- Two of these hang a sheet-steel motor hood on the frame of an outdoor crawler chassis.
- Datum: the axis of an M8 tapped hole in the middle of a flat frame rim, 30 mm wide.
- The hood's top is 2 mm steel sheet, level with the rim. Its edge runs parallel to the rim, 17 mm from the datum.
- An M8 screw with a 16 mm washer goes in from above and is undone for service.
- Load: the hood's weight, shaking, and the odd pull by hand.
- Bare hands touch it.
- 400 a year.

Hood and rim are level, so a flat strip can bridge the 2 mm between them without a bend. I laser-cut it from S355, 6 mm thick, far stiffer than the sheet it holds, and weld it to the hood. Only the screw then has to be handled in service.

The strip is 40 × 25 mm. From the screw it reaches 26 mm towards the hood, which puts 9 mm on the sheet, with room for a small fillet weld round three sides. The other end stops 14 mm past the screw, 1 mm inside the rim's edge.

The hole is 9 mm, so the hood can shift a little to find both screws. The two free corners are rounded to 5 mm for the sake of hands, and the blanks are tumbled to take off the laser's burr.

The model, in build123d:

```python
"""Hood tab."""

from build123d import *

TAB_L = 40
TAB_W = 25
TAB_T = 6
TAB_END = 14
TAB_CORNER = 5
CLEAR = {6: 6.6, 8: 9, 10: 11, 12: 13.5}


def outline(points, radius=0, plane=Plane.XY):
    """A polygon on a plane; a third number at a corner is the radius there."""
    with BuildSketch(plane) as sketch:
        Polygon(*[p[:2] for p in points], align=None)
        for p in points:
            if corner := (p[2] if len(p) > 2 else radius):
                fillet(sketch.vertices().sort_by_distance((p[0], p[1], 0))[0], corner)
    return sketch.sketch


with BuildPart() as tab:
    extrude(outline([(TAB_END - TAB_L, -TAB_W / 2), (TAB_END, -TAB_W / 2, TAB_CORNER), (TAB_END, TAB_W / 2, TAB_CORNER), (TAB_END - TAB_L, TAB_W / 2)]), amount=TAB_T)
    Hole(CLEAR[8] / 2)

result = tab.part
```
